We need the cover for the opening in a scrubber's dirty-water tank. It also carries the vacuum motor, which weighs 1.7 kg and draws 10 kPa from the tank. It comes off only for service.

All positions are from the cover's centre, x aft, in mm.

- Seat: a flat plastic collar, 220 × 192, with a mouth of 162 × 134 and a foam gasket round it. M6 threads for hand knobs lie at x ±89, y ±75.
- Motor, on top: inlet 45 across at x -24, and three M5 screws on a circle of 146 round it, the first straight aft.
- Intake screen: glued up into the inlet from below.
- Splash plate, underneath: two M5 screws at x 51, y ±40.

No air may leak in along a screw. Below there's foam and dirty water. 120 a year.

Sealing decides the thickness here. The five M5 screws go into heat-set inserts, and their holes must stay blind so that no air gets in along a thread. An insert hole is 8 mm deep, so a 12 mm plate keeps 4 mm of solid material behind it.

Strength then comes free. 10 kPa over the gasket's area of about 181 × 153 mm presses the hatch down with some 280 N, and a 12 mm plate bends by only about 0.1 mm. The gasket stays evenly squeezed.

I cut it from ABS plate, because a flat part at this volume needs no mould. ABS stands the dirty water, takes hot inserts and bonds to the intake screen.

The outline matches the collar, with 30 mm corners. Four 6.6 mm holes let the knobs through; they lie outside the gasket, so they needn't be tight. The 45 mm inlet passes right through. Three inserts are set from above and two from below.

The part in CadQuery (millimetres):

```python
"""Hatch. Its inserts sit in blind holes, so that no air comes in along a screw.
Its underside is at z = 0 and its centre at x = -78: the origin lies 78 aft of the centre."""

import cadquery as cq

SIDES = (-1, 1)  # left, right
CLEAR = {3: 3.4, 4: 4.5, 5: 5.5, 6: 6.6, 8: 9, 10: 10.5}
INSERT_D = 6
INSERT_DEPTH = 8
HATCH_X = -78
HATCH = (220, 192, 12)
HATCH_R = 30
HATCH_KNOBS = [(HATCH_X + dx, dy) for dx in (-89, 89) for dy in (-75, 75)]
VACUUM_X, VACUUM_PCD, VACUUM_INLET = -102, 146, 45
BAFFLE_X = -45
BAFFLE_SCREWS = [(BAFFLE_X + 18, side * 40) for side in SIDES]

hatch = (
    cq.Workplane("XY")
    .center(HATCH_X, 0)
    .rect(*HATCH[:2])
    .extrude(HATCH[2])
    .edges("|Z")
    .fillet(HATCH_R)
)
hatch = hatch.faces(">Z").workplane(origin=(0, 0, HATCH[2])).pushPoints(HATCH_KNOBS).hole(CLEAR[6])
hatch = hatch.faces(">Z").workplane(origin=(VACUUM_X, 0, HATCH[2])).hole(VACUUM_INLET)
hatch = (
    hatch.faces(">Z")
    .workplane(origin=(VACUUM_X, 0, HATCH[2]))
    .polarArray(VACUUM_PCD / 2, 0, 360, 3)
    .hole(INSERT_D, INSERT_DEPTH)
)
hatch = hatch.cut(cq.Workplane("XY").pushPoints(BAFFLE_SCREWS).circle(INSERT_D / 2).extrude(INSERT_DEPTH))

result = hatch
```
